Eight thin wires, a bundle 4.4 mm thick, leave the hollow shaft of a robot's last joint and end on a circuit board. The shaft turns up to 360° either way against the wires' far end. They must be held exactly on its axis, with a cable tie, so that they twist instead of swinging.

Datum: the board's upper face, where the axis meets it. The shaft's mouth begins 31 mm above. The board turns with the mouth, and has a 3.2 mm hole for an M3 screw 13 mm from the axis. The screw comes from below, and an M3 nut on top of the bracket's foot holds it. Plugs crowd the board, so stay within a strip 10 mm wide that runs from the axis past that hole.

The pull is a few newtons, repeated all day. 500 a year.

The tie should sit close to the shaft's mouth, so that the wires enter it straight. I put it 25 mm above the board, 6 mm short of the mouth. The bracket ends at 29.5 mm.

One strip of 1 mm stainless steel does it, laser cut, bent once and tumbled. It is 8 mm wide, which fits between the plugs, and stiff enough for a few newtons.

The foot lies on the board with a 3.4 mm hole 13 mm out. The upright's near face stands 2.5 mm from the axis; the bundle's radius is 2.2 mm and a wrap of cloth tape adds about 0.3 mm, so the tie draws the wires against the steel practically on the axis.

Two round notches, 2 mm deep, keep the tie from sliding along. Between them 4 mm of steel remains. The bundle is 0.4 mm wider than that, and edges left sharp by the laser would chafe the wires as these twist. So the bracket is tumbled until its edges are rounded by about 0.2 mm, and the wires are wrapped in cloth tape from just below the tie to past the bracket's end, 4.5 mm above it.

The model, in build123d:

```python
"""Tool tie bracket. Holds the wires on the axis where they leave the hollow shaft."""

from build123d import *

CLEARANCE = {2: 2.4, 2.5: 2.9, 3: 3.4, 4: 4.5, 5: 5.5, 6: 6.6, 8: 9}
TIE_SHEET, TIE_WIDTH, TIE_FOOT, TIE_POST, TIE_SCREW_AT, TIE_NOTCH = 1, 8, 18, 3, 13, 2
TOOL_TIE_HEIGHT = 25


def drill(places, d, depth):
    with Locations(*places):
        Cylinder(d / 2, depth, align=(Align.CENTER, Align.CENTER, Align.MAX), mode=Mode.SUBTRACT)


def bent_strip(line, thick):
    """The side view of a strip along these corners, bent to an inner radius of one thickness."""
    with BuildSketch(Plane.XZ) as side:
        with BuildLine():
            FilletPolyline(*line, radius=1.5 * thick)
        trace(line_width=thick)
    return side.sketch


def tie_line(height):
    return (TIE_FOOT, TIE_SHEET / 2), (TIE_POST, TIE_SHEET / 2), (TIE_POST, height + TIE_NOTCH + 2.5)


height = TOOL_TIE_HEIGHT

# Tumbling rounds all edges by about 0.2, and cloth tape lies under the tie; neither is drawn

with BuildPart() as part:
    extrude(bent_strip(tie_line(height), TIE_SHEET), TIE_WIDTH / 2, both=True)
    drill([Pos(TIE_SCREW_AT, 0, TIE_SHEET)], CLEARANCE[3], TIE_SHEET)
    drill([Pos(TIE_SCREW_AT, side * TIE_WIDTH / 2, height) * Rot(0, 90, 0) for side in (1, -1)], 2 * TIE_NOTCH, TIE_SCREW_AT)

result = part.part
```
